A seam welder's carriage is at weld voltage, just under 6 V, while the chain that pulls it is earthed through its drive, so something has to part the carriage from the steel anchor that grips the chain. The joint is the upright rear edge of a carriage side, 12 mm wide and 54 mm high, with M5 threads 26 and 47 mm below its top; the anchor's leg is as wide and has 8 mm holes there, lined with insulating bushes for the screws. The steel guide block on the side's inner face stands out 3.5 mm past this edge, flush with that face, and the anchor must stay clear of it. The chain pulls with up to 1410 N, 30.6 mm above the edge's top, and the joint must stay stiff; 60 machines a year need one each.

The pad insulates, but it also passes the chain's whole pull, and the chain runs well above it. Measured from the pad's middle, the pull has a lever of 57.6 mm, so it adds 1410 x 57.6 / 5830 = 14 N/mm² at one end of the pad. A soft plastic would creep there and let the screws go slack. G10 laminate carries that easily and stays stiff.

It is routed from 5 mm sheet. Under 6 V doesn't call for that much thickness, but the guide block does: it stands out 3.5 mm past the carriage's edge, so 5 mm keeps the anchor's leg 1.5 mm clear of it.

The outline covers the carriage's whole edge, 12 x 54 mm, because the full height gives the joint its longest base against tilting.

Two plain 5.5 mm holes let the M5 screws through. The screws end in the carriage and are live like it, so they need no insulation inside the pad; the anchor's own bushes keep them off the anchor.

The model, in CadQuery:

```python
"""Anchor pad. Zero is on the carriage's edge at the upper screw, 26 mm below the edge's top; x points to the anchor, z up."""

import cadquery as cq

CLEARANCE = {3: 3.4, 4: 4.5, 5: 5.5, 6: 6.6, 8: 9, 10: 11, 12: 13.5}
FORK = 25
BLOCK = (59, 32, 16)
SIDE_Y = (FORK + BLOCK[2], FORK + BLOCK[2] + 12)
SIDE_Z = (-74, 26)
ANCHOR_SCREWS = (-21, 0)
ANCHOR_PAD = 5

result = (
    cq.Workplane("YZ")
    .moveTo(0, (SIDE_Z[1] - 28) / 2)
    .rect(SIDE_Y[1] - SIDE_Y[0], SIDE_Z[1] + 28)
    .extrude(ANCHOR_PAD)
    .pushPoints([(0, z) for z in ANCHOR_SCREWS])
    .circle(CLEARANCE[5] / 2)
    .cutBlind(ANCHOR_PAD)
)
```
